This housing carries a robot's wet mop roller, 42 mm across and 260 mm long, and rises 15 mm with it. The datum is the roller's axis at its open end; x runs along the roller, y to the rear.
- Motor: 25 mm across, face at x 261, two M2.5 screws 16 mm apart.
- Carriage above: sleeves of 8.2 mm at x 94 and 188, y −3; springs 8 mm wide at x 109 and 173 press down with 2.1 N each, and 4 N when the mop is raised.
- Bay: guide ribs at about y −36.5 and +26.5, ceiling 41 mm up.
- Scraper: 1.5 mm steel, underside 6.5 mm up, screws at x 33, 141 and 249, y −28.
- Dirt tray: closes the front up to a height of 5 mm.
- Lift yoke: raises the housing; it sits 28.5 mm up, on two 2.2 mm screws at x 121.4, y −3.8 and +4.3.
- End cap: bears the roller at the open end; its two hooks catch in the walls at x 18, y −32.5 and +22.5.
- Nozzle bar: 9 mm wide, welded under the roof from x 5 to 257 at y −17.
- Hoses: clean water comes in at x 118, y −14.8 through a check valve on a 3 mm spigot; dirty water leaves at x 121, y −29.6 by a 3.4 mm spigot.

The roller leaves through the open end. Floor load is up to 10 N, motor torque up to 0.8 N m, and walls push the end with 13 N. It is always wet. 300,000 a year.

The height is tight: the roller's top is at 21 mm, the raised roof must stay under 41 mm, and the lift takes 15. I leave 0.8 mm over the pile and a 3.2 mm roof, which ends at 25 mm and clears the ceiling by 1 mm.

PC-ABS takes the wall knocks and shrinks little over 265 mm, and a mould forms the whole hood at once. It is open below and at the roller's exit. The rear wall hangs lower than the front, where the tray closes it. Body and ribs keep about 0.7 mm between them, so the bay takes the roller's drag.

On the roof stand two hollow posts of 8 mm, 27 mm tall, which slide in the carriage, and short pegs that centre the springs. Bosses under the roof reach down to the scraper. The motor's end wall is thickened to a flat seat, with its screws sunk about 1.5 mm from outside; their 2.1 mm heads still stand out by 0.6 mm. Two hose spigots are moulded on, which saves fittings that could leak.

The model, in CadQuery:

```python
"""Mop housing.

The origin is the robot's centre at floor level, with z up and the robot's right toward -x. The brief's datum lies at x -137, y 84, z 21; the axes run the same way.
"""

import math
import cadquery as cq

WALL, DRAFT = 3.2, 1
SHUT_OFF = 3  # the lean of an opening's edges, where the halves of the mould meet on them
CORNER = 1.5
PILOT_S = 1.75
BOSS_S = 5
SEAT, CORE_SLOPE = 2.8, 0.01  # the straight length of a deep hole, and the draft of the rest
SEAM = 0.5  # width and depth of the ring grooves in the roof
SIDES = (1, -1)  # above and below the roller's axis
ROLLER = (84, 21)
MOP_RIGHT, MOP_LEFT, MOP_FRONT, MOP_BACK, MOP_TOP, TRAY_TOP = -137.3, 127.7, 48, 110, 46, 26
NOZZLE_Y = 67
NOZZLE_BAR = (-132, 120)
MOP_POSTS, MOP_SPRINGS, MOP_LIFTER = [(-43, 81), (51, 81)], [(-28, 81), (36, 81)], (3, 81, 72)
CLEAN_INLET = (-19, 69.2)
DIRTY_OUTLET = (-16, 54.4)
ROLLER_LEAD = (122, 90)
TRAY_TO = 124.2
BUTTON = (-137, -128.2, 29, 42.6)
SPIGOTS = {1: (3.4, 1.6), -1: (3, 1.1)}


def prism(x0, x1, y0, y1, a, b, draft=DRAFT):
    """The rectangle at level a, extruded to level b and narrowing toward it by the draft."""
    plan = cq.Workplane("XY", origin=((x0 + x1) / 2, (y0 + y1) / 2, a)).rect(x1 - x0, y1 - y0)
    return plan.extrude(b - a, taper=draft)


def discs(points, d, a, b, draft=0):
    return cq.Workplane("XY", origin=(0, 0, a)).pushPoints(points).circle(d / 2).extrude(b - a, taper=draft)


def bosses(points, a, b, d):
    """Round bosses, d across at their free end b."""
    return discs(points, d + 2 * abs(b - a) * math.tan(math.radians(DRAFT)), a, b, DRAFT)


def pilots(points, d, a, b):
    """Holes for thread-forming screws: straight at their mouth at a, and drafted where they run deep."""
    way, rest = math.copysign(1, b - a), abs(b - a) - SEAT
    end = [(d / 2, a + way * SEAT), (d / 2 - rest * CORE_SLOPE, b)] if rest > 1 else [(d / 2, b)]
    profile = [(0, a), (d / 2 + 0.3, a), (d / 2, a + way * 0.3), *end, (0, b)]
    pin = cq.Workplane("XZ").polyline(profile).close().revolve(360, (0, 0, 0), (0, 1, 0)).val()
    return cq.Workplane("XY").pushPoints(points).eachpoint(lambda loc: pin.moved(loc))


MOP_CEILING, MOP_SKIRT, SCRAPER_Z, SCRAPER_T = MOP_TOP - WALL, 16, 27.5, 1.5
SCRAPER_SCREWS = [(x, 55.8) for x in (-104, 4, 112)]
TRAY_TONGUE, LEFT_TONGUE = TRAY_TOP - 2, (56.4, 61.4)  # the underside of the tray's two tongues; the left one from and to in y
CAP_HOOKS, CAP_HOOK_X, CAP_FACE = [(51.5, -1, 30.5, 39.5), (106.55, 1, 24.5, 33.5)], MOP_RIGHT + 18, MOP_RIGHT - 2.6  # face, way of the barb, from and to in z
CAP_LIP = (64, 94)
YOKE = (MOP_LIFTER[0] - 12.4, MOP_LIFTER[0] - 7.3, MOP_LIFTER[1] - 4, MOP_LIFTER[1] + 10.5)
YOKE_SEAT, YOKE_SCREWS = MOP_TOP + 3.5, [(YOKE[0] - 6.2, y) for y in (YOKE[2] + 3.2, YOKE[3] - 3.2)]
ROLLER_MOTOR_X, ROLLER_SCREWS = MOP_LEFT - 3.5, [(ROLLER[0], ROLLER[1] + s * 8) for s in SIDES]
POST_D = 8
POST_TOP = 73.4
ROOF_RINGS = [(-106, 102), (-124, 56)]


def mop_body(by=0):
    """The housing as a solid, open to the right; with by, the room inside that wall."""
    x0, x1 = MOP_RIGHT - 5, MOP_LEFT + 0.2 - by
    y0, y1 = MOP_FRONT - 0.2 + by, MOP_BACK + 0.2 - by
    plan = cq.Sketch().rect(x1 - x0, y1 - y0).vertices(">X").fillet(6.5 - by)
    body = cq.Workplane("XY", origin=((x0 + x1) / 2, (y0 + y1) / 2, 0)).placeSketch(plan).extrude(MOP_TOP - by, taper=0.6)
    return body.faces(">Z").edges("not <X").fillet(CORNER if by else 2.2)


def mop_corner():
    """The housing's plan with its outer rear corner rounded, so that it slips off walls."""
    x0, x1, y1 = CAP_FACE, 150, MOP_BACK + 0.3
    plan = cq.Sketch().rect(x1 - x0, y1).vertices(">Y and <X").fillet(6.5)
    return cq.Workplane("XY", origin=((x0 + x1) / 2, y1 / 2, 0)).placeSketch(plan).extrude(60, taper=0.6)


def mop_end(lobe):
    y, z = ROLLER
    return (
        cq.Workplane("YZ", origin=(MOP_RIGHT - 1, 0, 0))
        .moveTo(MOP_FRONT - 1, TRAY_TOP)
        .lineTo(y - lobe - 0.3, TRAY_TOP)
        .lineTo(y - lobe, z)
        .threePointArc((y, z - lobe), (y + math.sqrt(lobe**2 - (z - MOP_SKIRT) ** 2), MOP_SKIRT))
        .lineTo(MOP_BACK + 1, MOP_SKIRT)
        .lineTo(MOP_BACK + 1, 100)
        .lineTo(MOP_FRONT - 1, 100)
        .close()
        .extrude(140 - (MOP_RIGHT - 1))
    )


def hose_sleeve():
    """It leads the dirty water past the scraper, up from the strainer in the tray."""
    x, y = DIRTY_OUTLET
    return (
        cq.Workplane("XY", origin=(0, 0, MOP_CEILING))
        .moveTo(x - 3.4, MOP_FRONT + 2)
        .lineTo(x + 3.4, MOP_FRONT + 2)
        .lineTo(x + 3.4, y)
        .threePointArc((x, y + 3.4), (x - 3.4, y))
        .close()
        .extrude(TRAY_TOP + 0.4 - MOP_CEILING, taper=0.6)
    )


def tongue_window():
    return prism(TRAY_TO, MOP_LEFT + 20, LEFT_TONGUE[0] - 0.2, LEFT_TONGUE[1] + 0.2, TRAY_TONGUE - 0.1, TRAY_TOP + 0.3, 0)


def mop_notches():
    """The step along its rear wall, the notch for the cap's button, and the flare that leads the cap's rear hook in."""
    step = prism(MOP_RIGHT + 10, MOP_LEFT - 10, 0, 140, MOP_SKIRT, 27, SHUT_OFF)
    return [
        step.intersect(prism(-200, 200, MOP_BACK - 0.9, 140, MOP_SKIRT, 27, 0.6)),
        step.intersect(prism(-200, 200, MOP_BACK - 1.4, 140, MOP_SKIRT, 20, 0.6)),
        prism(-170, BUTTON[1] + 1.2, 20, MOP_FRONT + WALL + 3, TRAY_TOP, MOP_CEILING, SHUT_OFF),
        prism(-170, MOP_RIGHT + 2.5, 20, MOP_BACK - 2, MOP_SKIRT, MOP_CEILING, SHUT_OFF),
    ]


part = (
    mop_body()
    .intersect(prism(MOP_RIGHT, 150, 0, 150, 0, 60, 0.6))
    .intersect(mop_corner())
    .cut(mop_body(WALL))
    .union(prism(ROLLER_MOTOR_X, ROLLER_MOTOR_X + 1.5, ROLLER[0] - 3, ROLLER[0] + 3, 9, MOP_CEILING, 0))  # seat of the motor
    .intersect(mop_end(18))
)
for notch in mop_notches():
    part = part.cut(notch)
rings = discs(ROOF_RINGS, 8, MOP_TOP, MOP_TOP - SEAM).cut(discs(ROOF_RINGS, 8 - 2 * SEAM, MOP_TOP, MOP_TOP - SEAM))
part = part.cut(rings)

# What hangs it in the carriage
part = (
    part.union(discs(MOP_POSTS, POST_D, MOP_TOP, POST_TOP, 0.55))
    .cut(discs(MOP_POSTS, 4.2, MOP_CEILING, POST_TOP - 2, 0.55))
    .union(bosses(MOP_SPRINGS, MOP_TOP, MOP_TOP + 4, 4.4))
    .union(bosses(YOKE_SCREWS, MOP_TOP, YOKE_SEAT, BOSS_S))
    .cut(pilots(YOKE_SCREWS, PILOT_S, YOKE_SEAT, YOKE_SEAT - 5.2))
)
for y, way, _, top in CAP_HOOKS:  # the cap's hooks catch in these grooves
    y0, y1 = sorted((y - way * 0.5, y + way * 1.25))
    part = part.cut(prism(CAP_HOOK_X - 0.3, CAP_HOOK_X + 5, y0, y1, MOP_SKIRT - 1, top + 0.6, 0.6))
part = (
    part.union(prism(TRAY_TO + 0.3, MOP_LEFT - 0.15, LEFT_TONGUE[0] - 2, LEFT_TONGUE[1] + 2, TRAY_TOP, TRAY_TONGUE - 3, 0.6))  # the tray hooks in here
    .cut(tongue_window())
    .cut(prism(MOP_RIGHT - 1, MOP_RIGHT + 4.2, CAP_LIP[0] - 0.2, CAP_LIP[1] + 0.2, MOP_TOP, MOP_TOP - 1.45, 0))
)

# Water and wires
for x in (NOZZLE_BAR[0] + 4.5, NOZZLE_BAR[1] - 4.5):  # tongues locate the nozzle bar
    part = part.union(prism(x - 1.2, x + 1.2, NOZZLE_Y - 2.75, NOZZLE_Y + 2.75, MOP_CEILING, MOP_CEILING - 1, 5))
part = part.union(hose_sleeve()).cut(pilots([DIRTY_OUTLET], 3.4, TRAY_TOP + 0.4, MOP_CEILING))
for at, (outside, inside) in zip((DIRTY_OUTLET, CLEAN_INLET), SPIGOTS.values()):
    part = part.union(bosses([at], MOP_TOP, MOP_TOP + 5, outside))
    part = part.cut(discs([at], inside, MOP_TOP + 5, MOP_CEILING))
part = (
    part.cut(prism(ROLLER_LEAD[0] - 0.4, ROLLER_LEAD[0] + 2.1, ROLLER_LEAD[1] - 2.8, ROLLER_LEAD[1] + 2.8, MOP_TOP, MOP_CEILING - CORNER, 0))
    .union(bosses(SCRAPER_SCREWS, MOP_CEILING, SCRAPER_Z + SCRAPER_T, BOSS_S))
    .cut(pilots(SCRAPER_SCREWS, PILOT_S, SCRAPER_Z + SCRAPER_T, SCRAPER_Z + SCRAPER_T + 12))
)
for d, to in ((2.7, ROLLER_MOTOR_X), (5.6, ROLLER_MOTOR_X + 2)):
    part = part.cut(cq.Workplane("YZ", origin=(to, 0, 0)).pushPoints(ROLLER_SCREWS).circle(d / 2).extrude(MOP_LEFT + 1 - to))

result = part
```
